Job: hold a round cable down on the floor panel of an underwater vehicle, so that a pull outside never reaches the cable's sealed end.

- Cable: 5 mm over a polyurethane jacket, lying straight on the panel.
- Pull: up to 35 N along the cable, either way.
- The cable leaves at both ends and may swing sideways; no sharp edge may meet it.
- Panel: HDPE, 12 mm thick, flat, able to take screws.
- Land on the panel: 32 mm across the cable, 54 mm along it.
- Always wet, in pool or fresh water.
- 50 a year.

Friction has to hold 35 N without cutting the jacket, so the clamp squeezes gently over a long stretch. The block is 26 x 48 x 15 mm. Its groove is 4 mm high over the panel, which flattens the 5 mm cable by a fifth. The groove's radius is 3 mm, which lets the jacket spread by 0.5 mm on either side. Over the panel the groove then encloses 20.0 mm², and the cable has 19.6 mm². A radius of 2.8 mm would give only 18.8 mm² at the same height, so a cable without hollows would overfill it by 4% and might be nipped under the block.

Both ends of the groove open into small bell mouths, which flare at 45° to 3 mm more in radius. The flare alone would end in a bare corner on the end face, and a cable that swings further than 45° would bend over it and chafe its jacket. Both rims are therefore rounded to 3 mm, which widens the mouth from 6 mm to 7.2 mm in radius at the end face, and the cable meets a curve even when it swings right round against that face.

Four M4 screws, 16 mm apart across the cable and 28 mm along it, press evenly on both sides. Sintered PA12 suits the flared groove, which would be awkward to mill, and does not corrode. The upright corners are rounded to 3 mm. The grip on a wet jacket still has to be pulled to prove it.

CAD program (FreeCAD, mm):

```python
"""Lead clamp. Screwed down on the panel, it squeezes the lead by a fifth between two bell mouths"""

import math
import FreeCAD as App
import Part
from FreeCAD import Vector

Y = Vector(0, 1, 0)
CLEAR = {2.5: 2.9, 3: 3.4, 4: 4.5, 5: 5.5, 6: 6.6}  # clearance holes
LEAD_CLAMP, CLAMP_SCREWS, CLAMP_GROOVE = (26, 48, 15), (16, 28), 4
LEAD_D = 5


def corner(a, b, c, r):
    """Start, middle and end of the arc that rounds the corner b."""
    u, v = (a - b).normalize(), (c - b).normalize()
    half = u.getAngle(v) / 2
    return b + u * (r / math.tan(half)), b + (u + v).normalize() * (r / math.sin(half) - r), b + v * (r / math.tan(half))


def outline(points):
    """A face through corners (x, y, radius)."""
    spots = [Vector(x, y, 0) for x, y, _ in points]
    bends = [corner(spots[k - 1], p, spots[(k + 1) % len(spots)], points[k][2]) for k, p in enumerate(spots)]
    edges = []
    for k, (start, middle, end) in enumerate(bends):
        if (start - bends[k - 1][2]).Length > 1e-6:
            edges.append(Part.LineSegment(bends[k - 1][2], start).toShape())
        if points[k][2]:
            edges.append(Part.Arc(start, middle, end).toShape())
    return Part.Face(Part.Wire(edges))


r, end = LEAD_D / 2 + 0.5, LEAD_CLAMP[1] / 2  # leaves the flattened lead room to spread
clamp = Part.makeBox(*LEAD_CLAMP, Vector(-LEAD_CLAMP[0] / 2, -end, 0))
clamp = clamp.makeFillet(3, [e for e in clamp.Edges if e.BoundBox.ZLength > LEAD_CLAMP[2] / 2])

profile = outline([(0, -end, 0), (r + 3, -end, 0), (r, 3 - end, 4), (r, end - 3, 4), (r + 3, end, 0), (0, end, 0)])
# the profile hangs down from the axis, so the groove's seam lies below the clamp
profile.Placement = App.Placement(Vector(0, 0, CLAMP_GROOVE - r), App.Rotation(Y, 90))
clamp = clamp.cut(profile.revolve(Vector(0, 0, CLAMP_GROOVE - r), Y, 360))

rims = [e for e in clamp.Edges if isinstance(e.Curve, Part.Circle) and abs(abs(e.CenterOfMass.y) - end) < 1e-4]
clamp = clamp.makeFillet(3, rims)  # the bell mouths' rims, for a lead that swings beyond 45 degrees

for x in (-CLAMP_SCREWS[0] / 2, CLAMP_SCREWS[0] / 2):
    for y in (-CLAMP_SCREWS[1] / 2, CLAMP_SCREWS[1] / 2):
        clamp = clamp.cut(Part.makeCylinder(CLEAR[4] / 2, LEAD_CLAMP[2] + 2, Vector(x, y, -1)))

result = clamp
Part.show(result)
```
